- This is the top surface of a drone's fixed port wing, from the body fairing to the panel joint. It also carries part of the wing's bending.
- Datum: the point where the leading edges meet; x to port, y aft in the chord plane.
- Form: leading edge swept 29.5°; chord 579 at x = 106 and 506 at x = 464. The highest line, near 30% of the chord, falls from 37 to 30.
- Under it: a fairing's lap from x = 106 to 116, a rib ending at x = 463.5, and a foam grid with cells up to 20 wide along the chord, swept 27°. Under the highest line the grid has a channel for the spar, 24.2 wide square to the sweep and open to this skin; the spar's top lies 18 below the skin at the fairing and 11 at the rib. From x = 418.5 to the rib, behind about y = 545, the grid leaves a room for the lock and a frame. The lower skins meet it at the chord plane.
- An airspeed probe's mount, 9.7 wide, fills the leading edge at x = 407.5, to 8.3 behind it.
- A lock screw with a 7.6 mm head is worked from above at x = 444.5, y = 572.5.
- Compression: 3.4 MPa at 4 g. Sunshine warms the skin by 15 K against its core.
- 150 pieces a year.

Buckling between the foam webs sets the thickness. Square to the sweep a cell is 17.8 mm wide. Polycarbonate of 0.5 mm buckles there at 4 x 2,290 x (0.5/17.8)² = 7.2 MPa. The gust brings 3.4 MPa, and 15 K of sunshine adds 15 x 65e-6 x 2,400 = 2.3 MPa. A 0.4 mm skin would buckle at 4.6 MPa, below the sum of 5.7.

Over the spar's open channel the skin alone is too weak: it buckles at 4 x 2,290 x (0.5/24.2)² = 3.9 MPa, 1.8 short of the sum. The foam grid's designer is therefore asked for a foam strip 24 mm wide, 18 mm high at the fairing and 11 mm at the rib, bonded into the channel on top of the spar, flush with the grid, and to the skin. The strip holds the skin right across the channel, which leaves the 17.8 mm cells and their 7.2 MPa to govern. The skin's own form stays the same, but the wing must not be built without the strip. The room beside the rib is wider still, but the skin ends there, and its compression along the span runs out toward that end.

The sheet is formed over a tool. Ending the skin at the chord plane gives it no undercut at nose or tail, so it lifts straight off. A moulded laminate would be stiffer for its weight, but costs far more handwork.

The router trims the ends and cuts two openings. One is a notch 10 mm wide and 8.5 mm deep in the leading edge, for the probe's mount. The other is an 8.5 mm hole, through which the lock screw's head just passes.

The model, in CadQuery:

```python
"""Port centre upper skin."""

import math
import cadquery as cq

BOND, EDGE_BOND = 0.1, 0.15  # glue lines: on a face, and between the edges of two shells
SEAM = 0.5  # gap round hatches and between skins
PLY = 3
SWEEP = 29.5
HALF_SPAN = 1400
CHORDS = (600, 316)  # at the middle and at the tip
DEPTHS = (54, 15)
EDGE_R = 2.5  # the trailing edge's round, and the least one at the nose
CAMBER = 1.7
STATIONS = (0, 0.0003, 0.0012, 0.004, 0.01, 0.025, 0.05, 0.1, 0.18, 0.3, 0.45, 0.6, 0.75, 0.88, 1)
SKIN = 0.5
ROOT_X, JOINT_X = 106, 464
PITOT_D = 6
SPAR_SWEEP = 27
SPAR_Y = 181
PIN_LINE = 165
JOINT_RIB_X = JOINT_X - SEAM - PLY / 2
LOCK_AT = 18
LOCK_ACCESS = 8.5
CORE_WEB = 3
CROSS_WEBS = {"centre": (123, 270, 398, 417)}


def sin(angle):
    return math.sin(math.radians(angle))


def cos(angle):
    return math.cos(math.radians(angle))


def tan(angle):
    return math.tan(math.radians(angle))


def foil(x, u, side, inset=0.0):
    """A point of the upper (1) or lower (-1) side at the share u of the chord, inset under the surface."""
    ends = []
    for k in (0, 1):
        def core(t):
            s = t * t
            half = 5 * (0.2969 * t - 0.126 * s - 0.3516 * s**2 + 0.2843 * s**3 - 0.1036 * s**4)  # NACA four-digit thickness
            return cq.Vector(
                k * HALF_SPAN,
                k * HALF_SPAN * tan(SWEEP) + EDGE_R + s * (CHORDS[k] - 2 * EDGE_R),
                (DEPTHS[k] - 2 * EDGE_R) * (CAMBER * s * (1 - s) ** 2 + side * half),
            )

        t = math.sqrt(u)
        way = (core(t + 1e-5) - core(t - 1e-5)).normalized()
        ends.append(core(t) + cq.Vector(0, -way.z, way.y) * (side * (EDGE_R - inset)))
    return ends[0] + (ends[1] - ends[0]) * (x / HALF_SPAN)


def mean_line(x, u):
    return (foil(x, u, 1, EDGE_R) + foil(x, u, -1, EDGE_R)) * 0.5


def wing_section(x, inset):
    round_nose = [(u, 1) for u in STATIONS[::-1]] + [(u, -1) for u in STATIONS[1:]]
    points = [foil(x, u, side, inset) for u, side in round_nose]
    tail = mean_line(x, 1) + cq.Vector(0, EDGE_R - inset, 0)
    return cq.Wire.assembleEdges([
        cq.Edge.makeSpline(points, parameters=[1 - side * u**0.6 for u, side in round_nose]),
        cq.Edge.makeThreePointArc(points[-1], tail, points[0]),
    ])


def wing(x0, x1, inset=0.0):
    return cq.Workplane(obj=cq.Solid.makeLoft([wing_section(x, inset) for x in (x0, x1)], True))


LOCK_RIB_X = JOINT_RIB_X - PLY / 2
LOCK = (
    LOCK_RIB_X - LOCK_AT * cos(SPAR_SWEEP),
    SPAR_Y + PIN_LINE + LOCK_RIB_X * tan(SPAR_SWEEP) - LOCK_AT * sin(SPAR_SWEEP),
)
PITOT_BAY = (CROSS_WEBS["centre"][2] + CORE_WEB / 2, CROSS_WEBS["centre"][3] - CORE_WEB / 2)
PITOT_X, PITOT_W = sum(PITOT_BAY) / 2, PITOT_BAY[1] - PITOT_BAY[0] - 2 * BOND
CENTRE_SKIN_X = (ROOT_X + 2 * BOND, JOINT_X - SEAM)


def panel(x0, x1, y0, y1, radius):
    """An opening in plan."""
    return (
        cq.Workplane("XY")
        .box(x1 - x0, y1 - y0, 2 * DEPTHS[0])
        .edges("|Z")
        .fillet(radius)
        .translate(((x0 + x1) / 2, (y0 + y1) / 2, 0))
    )


def pitot_notch():
    half, edge = PITOT_D / 2 + 2, mean_line(PITOT_X, 0).y
    return panel(PITOT_X - half, PITOT_X + half, edge - PITOT_W, edge + PITOT_D, 2)


x0, x1 = CENTRE_SKIN_X
upper_half = cq.Workplane("XY", origin=(0, 0, EDGE_BOND / 2)).box(
    2 * HALF_SPAN, 2 * HALF_SPAN, DEPTHS[0], centered=(True, True, False)
)
lock_screw_hole = cq.Workplane("XY").center(*LOCK).circle(LOCK_ACCESS / 2).extrude(DEPTHS[0], both=True)

result = (
    wing(x0, x1)
    .cut(wing(x0 - 1, x1 + 1, SKIN))
    .intersect(upper_half)
    .cut(lock_screw_hole)
    .cut(pitot_notch())
)
```
